This housing holds a nine-way plug on the side of a robot tool changer, under a steel ledge of its body. From the centre of the plug's flange face, x towards the changer and z towards the tool, the ledge lies at z = 0.7 and ends at x = 30, with M3 screws at x = 25.9, y = ±8 in 6 mm brass bushes; the plug's back is a D of 19.3 × 10.7 mm, wide side towards the tool, and 3.6 deep, its 4-40 posts at y = ±12.5 engage loose steel plates of 4.5 × 10 × 2.5 mm, whose threads lie 0.35 mm outward of their middles, and an 18 mm wide board lies at z = 0 up to x = 19.1. A contact block of 21.4 × 30.6 mm closes it at z = 3.3, with tongues 26.8 mm overall at x = 12.8 and 1.6 mm screws at x = 8.2 and 17.4, y = ±12.6; a hand may push the plug robotwards with 150 N at x = −5.9, in oily shops, on 2,000 units yearly.

So many pockets in one small insulating part call for moulding. I use PBT-GF30, which is stiff and stands oil, with walls mostly of about 1.8 mm, down to 0.8 mm beside the steel plates and 0.85 mm under the plug, and 1° of draft, or half that in the plates' slots and the small screws' holes.

The foot under the ledge is the loaded spot. With the push 5.9 mm out on the plug, 150 N bends it at the M3 screws with 150 × 31.8 mm = 4.8 N m. A 3 mm plate alone would be weak, so ribs run 4 mm below it; plate and ribs together see about 65 MPa. The part is moulded round the brass bushes, so that screw preload does not creep away in the plastic.

The steel plates drop into slots behind a 1.6 mm end wall. The posts then clamp that wall, and need no thread in the plastic.

All rooms open upward: a wide one for the board, a well below it for the solder joints, a window for the plug, and a bay for the tongues. Reliefs from below sink the heads of the small screws.

The model, in CadQuery:

```python
"""Module base. Moulded round two foot bushes.

x = 0 is the plug's flange face, and z = 0 the underside, 6.3 below the plug's centre.
FLAT_X, FOOT_SCREW_X and BLOCK_X count from the changer's axis."""

import math

import cadquery as cq

FLAT_X = -20
FOOT_SCREW_X = -24.1
FOOT_SCREW_Y = 8
FOOT_SCREWS = [(FOOT_SCREW_X, side * FOOT_SCREW_Y) for side in (1, -1)]
BLOCK_X, BLOCK_L, BLOCK_W, BLOCK_ROUND = -50, 21.4, 30.6, 2.5
BASE_H = 9.6
FOOT_H = 7
DRAFT = 1
BASE_L = FLAT_X - BLOCK_X
LID_SCREW_XS, LID_SCREW_Y = (8.2, 17.4), 12.6
LID_SCREWS = [(x, side * LID_SCREW_Y) for x in LID_SCREW_XS for side in (1, -1)]
BASE_HOLE_D = 1.9
RELIEF_W, RELIEF_H, RELIEF_DEPTH = 5.5, 3.8, 5.3
WALL, CORNER, POCKET_ROUND, ROOM_W = 1.8, 0.6, 1, 16.4
BAY_L = 4
BAY_W = 27
MOULD_PLAY = 0.1
BAY_X = sum(LID_SCREW_XS) / 2
FOOT_T, FOOT_POCKET_L, FOOT_RIB_Y = 3, 8.3, 3
BUSH_D = 6
BUSH_WAIST_D = 4.6
BUSH_WAIST_L = 1.6
WINDOW_L, WINDOW_W, WINDOW_Z, SILL_W, SILL_Z = 4.4, 19.8, 0.85, 18, 4.4
NUT_W, NUT_H, NUT_T, NUT_Y = 4.5, 10, 2.5, 12.15
END_WALL = 1.6
DSUB_Z = 6.3
POST_SPAN = 25
POST_HOLE_D = 3.1
BUSHES = [(x - BLOCK_X, y, FOOT_H) for x, y in FOOT_SCREWS]
POST_HOLES = [(side * POST_SPAN / 2, DSUB_Z) for side in (-1, 1)]


def base_outside():
    """The module base before it is hollowed; it is widest at the top of its foot."""
    inset = FOOT_H * math.tan(math.radians(DRAFT))
    foot = (
        cq.Workplane("XY", origin=(BASE_L / 2, 0, 0))
        .rect(BASE_L - 2 * inset, BLOCK_W - 2 * inset)
        .workplane(offset=FOOT_H)
        .rect(BASE_L, BLOCK_W)
        .loft()
    )
    rim = cq.Sketch().rect(BLOCK_L, BLOCK_W).vertices(">X").fillet(BLOCK_ROUND)
    block = (
        cq.Workplane("XY", origin=(BLOCK_L / 2, 0, FOOT_H))
        .placeSketch(rim)
        .extrude(BASE_H - FOOT_H, taper=DRAFT)
    )
    return foot.union(block)


def cored(length, width, depth, corner):
    """A moulded pocket that rises from z = 0, with draft and a rounded floor."""
    return (
        cq.Workplane("XY")
        .placeSketch(cq.Sketch().rect(length, width).vertices().fillet(corner))
        .extrude(depth, taper=DRAFT)
        .faces(">Z")
        .edges()
        .fillet(CORNER)
    )


def nut_slot(depth):
    """The slot of a nut plate, rising from z = 0, behind the end wall."""
    length = NUT_T + 2 * MOULD_PLAY
    return (
        cq.Workplane("XY")
        .center(END_WALL - MOULD_PLAY / 2 + length / 2, 0)
        .rect(length, NUT_W + 2 * MOULD_PLAY)
        .extrude(depth, taper=DRAFT / 2)
    )


def base_rooms():
    """What is open to the top: the board's room and the well under it, the D-sub's window, the nut plates' slots and the bay of the lid's tongues."""
    board_room = cored(2 * (BLOCK_L - WALL), WINDOW_W, BASE_H - SILL_Z, POCKET_ROUND)
    well = cored(BLOCK_L - 2 * (WALL + CORNER), ROOM_W, BASE_H - WALL, POCKET_ROUND)
    window = cored(2 * WINDOW_L, SILL_W, BASE_H - WINDOW_Z, POCKET_ROUND)
    slot = nut_slot(BASE_H - DSUB_Z + NUT_H / 2)
    bay = cored(BAY_L, BAY_W, BASE_H - RELIEF_H - WALL, CORNER + MOULD_PLAY)
    return (
        board_room
        .union(well.translate((BLOCK_L / 2, 0, 0)))
        .union(window)
        .union(slot.translate((0, NUT_Y, 0)))
        .union(slot.translate((0, -NUT_Y, 0)))
        .union(bay.translate((BAY_X, 0, 0)))
        .rotate((0, 0, 0), (1, 0, 0), 180)
        .translate((0, 0, BASE_H))
    )


def bush_outside():
    """From z = 0 down. The plastic keys into its waist."""
    collar = (FOOT_T - BUSH_WAIST_L) / 2
    disc = cq.Workplane("XY").circle(BUSH_D / 2).extrude(-collar)
    return (
        cq.Workplane("XY")
        .circle(BUSH_WAIST_D / 2)
        .extrude(-FOOT_T)
        .union(disc)
        .union(disc.translate((0, 0, collar - FOOT_T)))
    )


outside, rooms, bush = base_outside(), base_rooms(), bush_outside()
relief = cored(RELIEF_W, 2 * RELIEF_DEPTH, RELIEF_H, WALL)
ribs = ((WALL - BLOCK_W) / 2, -FOOT_RIB_Y, FOOT_RIB_Y, (BLOCK_W - WALL) / 2)
base = outside.cut(rooms)
# reliefs for the heads of the lid's screws
for x in LID_SCREW_XS:
    for side in (1, -1):
        base = base.cut(relief.translate((x, side * BLOCK_W / 2, 0)))
# the foot is cored out between its ribs
for a, b in zip(ribs, ribs[1:]):
    foot_pocket = cored(2 * FOOT_POCKET_L, b - a - WALL, FOOT_H - FOOT_T, POCKET_ROUND)
    base = base.cut(foot_pocket.translate((BASE_L, (a + b) / 2, 0)))
base = base.cut(
    cq.Workplane("XY", origin=(0, 0, RELIEF_H))
    .pushPoints(LID_SCREWS)
    .circle(BASE_HOLE_D / 2)
    .extrude(BASE_H, taper=DRAFT / 2)
)
for place in BUSHES:
    base = base.cut(bush.translate(place))
base = base.cut(
    cq.Workplane("YZ")
    .pushPoints(POST_HOLES)
    .circle(POST_HOLE_D / 2)
    .extrude(END_WALL + NUT_T / 2)
)

result = base
```
